- Two of these hold a sheet steel box against a round steel column, one near the box's bottom and one near its top. That makes 400 a year.
- Column: 20.64 mm outside, 2 mm wall. Take its axis as datum.
- Box: its flat back touches the column, so the back's outer face is 10.32 mm from the axis. The sheet is 1.52 mm thick.
- The back may have one opening per piece, up to 25 mm wide.
- Inside the box, wires pass about 10 mm from the back near the lower place.
- Load: the box with its contents weighs about 3 kg. Plugs are also pushed and pulled by hand.
- The joint is permanent, and is painted together with the column.

3 kg on two pieces is about 15 N each, so strength decides nothing here. What matters is that the box centres on the column without a fixture, and that there is enough metal to weld to.

I cut a flat fork from 3.04 mm S235. Its 21 mm mouth goes over the column from the side and runs 3 mm past the column's middle, so it centres itself. The prongs are 3.5 mm thick at their ends. The fork leaves the box's height and its turn about the column free, so a stop must set these two while the box is tacked.

The mouth has 0.36 mm of play in all, or 0.18 mm a side. Laser cutting and the tube's diameter can each be out by about 0.1 mm, which at worst leaves 0.16 mm, so every piece goes on. A 20.7 mm mouth would have only 0.06 mm, and some pieces would not. The price is a box that can sit up to 0.28 mm off the column's centre; the weld bridges the gap easily.

On the other side a tab 24 mm wide goes through the box's back. Shoulders 5 mm wide beside it bear on the sheet and set the distance. The tab is as long as it is thick, 3.04 mm, so it stands 1.5 mm proud inside, where it can be welded without reaching the wires. Laser cutting gives the whole shape in one step, with no bend.

CAD program (FreeCAD, mm):

```python
"""Box lug."""

import FreeCAD as App
import Part
from FreeCAD import Vector

COLUMN_D = 20.637
BOX_BACK = COLUMN_D / 2
BOX_LUG_T = 3.04
BOX_LUG_W = 34
BOX_LUG_TAB = 24
UP = Vector(0, 0, 1)


def box_lug_flat():
    """It forks the column, and its tab goes through the box's back."""
    fork, tab, w = COLUMN_D / 2 + 0.18, BOX_LUG_TAB / 2, BOX_LUG_W / 2  # the laser cut and the tube can each be out by 0.1
    half = [(0, fork), (-3, fork), (-3, fork + 3.5), (BOX_BACK, w), (BOX_BACK, tab), (BOX_BACK + BOX_LUG_T, tab)]
    corners = [Vector(x, -y, 0) for x, y in half] + [Vector(x, y, 0) for x, y in half[::-1]]
    outline = Part.makePolygon(corners)
    arc = Part.Arc(corners[-1], Vector(fork, 0, 0), corners[0]).toShape()
    return Part.Face(Part.Wire(outline.Edges + [arc]))


lug = box_lug_flat().extrude(UP * BOX_LUG_T)

# the outer corners of the fork's tips
tips = [
    e for e in lug.Edges
    if e.BoundBox.ZLength > BOX_LUG_T / 2
    and e.CenterOfMass.x < 0
    and abs(e.CenterOfMass.y) > BOX_LUG_TAB / 2
]
lug = lug.makeFillet(1, tips)

result = lug
Part.show(result)
```
